Design the plate under a 43 kg indoor robot that carries both drives and a 4 kg battery, and drops with them for service. We need 3,600 a year. Datum: robot centre, y rearward, mm.
- Two beams above: M5 screws at x ±70, y −234, −126, 114, 222.
- Drive brackets at (±150, −90): M4 on 18 × 26, 4 mm dowels at y ±13. M8 stop screws at (±150, 75). They push up with 47 and 95 N.
- Wheels 165 × 46 at (±195, 20), axle 52.5 above the plate, travel ±10.
- Casters sweep radius 53.5 about (±160, −180) and (±160, 168).
- Battery with hatch, 200 × 165, passes at (0, −5).
- M4: (±115, −60), (±115, 50), (±113, −33), (±113, 23), (±70, −252.5), (±233, −90), (±230.5, 110), (±70, 240).
- Floor sensors (±111, 223): 8 mm snout, M3 at x ±10.
- Surrounding rim: corner radius 82.7 about (±158, −165), (±154, 153); ends bowed at 960.7.

The plate has to place two drives accurately, leave room for six wheels and let the battery through. Flat S235, cut by laser, does this without a bend.

It is 4 mm thick, so M4 screws find 5.7 turns of thread in the plate itself and the dowels have a seat to press into. The dowel holes are reamed to 3.98 mm for that press fit; they, not the screws, set the wheels' direction.

The outline stays 0.7 mm inside the rim. Caster cut-outs have a radius of 57.5 mm, 4 mm beyond the sweep. Wheel slots are 54 × 154 mm: 4 mm free beside the tyre, and at least that ahead and behind at full drop. The battery opening is 204 × 169 mm, 2 mm clear all round.

The M5 and M8 screws pass through clearance holes of 5.5 and 9 mm. The floor sensors look through 10 mm windows. The plate is powder coated with threads and dowel holes masked.

The part in CadQuery (millimetres):

```python
"""Chassis pan. It carries both drives and the battery, and comes off downward with them after eight screws."""

import math
import cadquery as cq

SIDES = (1, -1)
FRONT_CORNER, REAR_CORNER, CORNER_R, END_R = (158, -165), (154, 153), 72, 950  # corner centres and radii of an outline 10 mm inside the plate's edge
PAN_T = 4
PAN_OUT = 10
WHEEL_W = 46
TRACK = 390
AXLE_Y = 20
ARM_X = 150
ARM_REACH = 110
SPRING_REACH = 165
PIVOT_Y = AXLE_Y - ARM_REACH
EAR_PITCH = (18, 26)
DOWEL_HOLES = (3.98, 4.03)
CASTER_X = 160
CASTER_Y = (-180, 168)
CASTER_D = 63
CASTER_TRAIL = 22
CASTER_ROOM = CASTER_TRAIL + CASTER_D / 2 + 4  # pan and rim keep this radius free round each swivel
CLIFF_AT = (111, 223)
CLIFF_PITCH = 20
CLIFF_WINDOW = 10
BEAM_BOLTS = [(x, y) for x in (70, -70) for y in (54, -54)]
BATTERY = (200, 160, 90)
BATTERY_Y = -5
CRADLE_PITCH = (226, 56)
STRAP_Y = (55, -55)
STRAP_BOLT = 115
RIM_BOLTS = [(s * x, y) for s in (1, -1) for x, y in ((70, -252.5), (233, -90), (230.5, 110), (70, 240))]
CLEAR = {2.5: 2.9, 3: 3.4, 4: 4.5, 5: 5.5, 6: 6.6, 8: 9}


def sin(degrees):
    return math.sin(math.radians(degrees))


def cos(degrees):
    return math.cos(math.radians(degrees))


def grid(pitch, at=(0, 0)):
    return [(at[0] + a * pitch[0] / 2, at[1] + b * pitch[1] / 2) for a in SIDES for b in SIDES]


NOSE_TURN, TAIL_TURN = (math.degrees(math.asin(x / (END_R - CORNER_R))) for x, _ in (FRONT_CORNER, REAR_CORNER))
FLANK_TURN = math.degrees(math.atan2(FRONT_CORNER[0] - REAR_CORNER[0], REAR_CORNER[1] - FRONT_CORNER[1]))
PLAN_ARCS = [  # the right half of the plan: centre, radius, first and last direction
    ((0, FRONT_CORNER[1] + (END_R - CORNER_R) * cos(NOSE_TURN)), END_R, -90, NOSE_TURN - 90),
    (FRONT_CORNER, CORNER_R, NOSE_TURN - 90, FLANK_TURN),
    (REAR_CORNER, CORNER_R, FLANK_TURN, 90 - TAIL_TURN),
    ((0, REAR_CORNER[1] - (END_R - CORNER_R) * cos(TAIL_TURN)), END_R, 90 - TAIL_TURN, 90),
]


def on_arc(arc, part, out=0.0, side=1):
    (x, y), radius, first, last = arc
    angle = first + part * (last - first)
    return (side * (x + (radius + out) * cos(angle)), y + (radius + out) * sin(angle))


def plan(out):
    """The outline set by the corners and radii above, grown by out."""
    nose, front, rear, tail = PLAN_ARCS
    return (
        cq.Workplane("XY")
        .moveTo(*on_arc(nose, 1, out, -1))
        .threePointArc(on_arc(nose, 0, out), on_arc(nose, 1, out))
        .threePointArc(on_arc(front, 0.5, out), on_arc(front, 1, out))
        .lineTo(*on_arc(rear, 0, out))
        .threePointArc(on_arc(rear, 0.5, out), on_arc(rear, 1, out))
        .threePointArc(on_arc(tail, 1, out), on_arc(tail, 0, out, -1))
        .threePointArc(on_arc(rear, 0.5, out, -1), on_arc(rear, 0, out, -1))
        .lineTo(*on_arc(front, 1, out, -1))
        .threePointArc(on_arc(front, 0.5, out, -1), on_arc(front, 0, out, -1))
        .close()
    )


CASTERS = [(s * CASTER_X, y) for y in CASTER_Y for s in SIDES]
BEAM_FEET = [(x, row + y) for row in CASTER_Y for x, y in BEAM_BOLTS]
PIVOT_BOLTS = [bolt for s in SIDES for bolt in grid(EAR_PITCH, (s * ARM_X, PIVOT_Y))]
DOWELS = [(0, s * EAR_PITCH[1] / 2) for s in SIDES]
PAN_DOWELS = [(s * ARM_X + x, PIVOT_Y + y) for s in SIDES for x, y in DOWELS]
CLIFFS = [(s * CLIFF_AT[0], CLIFF_AT[1]) for s in SIDES]
CLIFF_BOLTS = [(x + s * CLIFF_PITCH / 2, y) for x, y in CLIFFS for s in SIDES]
CRADLE_BOLTS = grid(CRADLE_PITCH, (0, BATTERY_Y))
GUIDES = [(s * ARM_X, PIVOT_Y + SPRING_REACH) for s in SIDES]
STRAP_BOLTS = [(s * STRAP_BOLT, BATTERY_Y + y) for y in STRAP_Y for s in SIDES]

wheel_openings = (
    cq.Workplane("XY")
    .pushPoints([(side * TRACK / 2, AXLE_Y) for side in SIDES])
    .rect(WHEEL_W + 8, 154)
    .extrude(PAN_T)
    .edges("|Z")
    .fillet(6)
)
battery_opening = (
    cq.Workplane("XY")
    .center(0, BATTERY_Y)
    .rect(BATTERY[0] + 4, BATTERY[1] + 9)
    .extrude(PAN_T)
    .edges("|Z")
    .fillet(8)
)

part = (
    plan(PAN_OUT)
    .extrude(PAN_T)
    .cut(wheel_openings)
    .cut(battery_opening)
)

for places, d in (
    (CASTERS, 2 * CASTER_ROOM),
    (GUIDES, CLEAR[8]),
    (BEAM_FEET, CLEAR[5]),
    (RIM_BOLTS + STRAP_BOLTS + CRADLE_BOLTS + PIVOT_BOLTS, 4),
    (PAN_DOWELS, DOWEL_HOLES[0]),
    (CLIFFS, CLIFF_WINDOW),
    (CLIFF_BOLTS, 3),
):
    part = part.cut(cq.Workplane("XY").pushPoints(places).circle(d / 2).extrude(PAN_T))

result = part
```
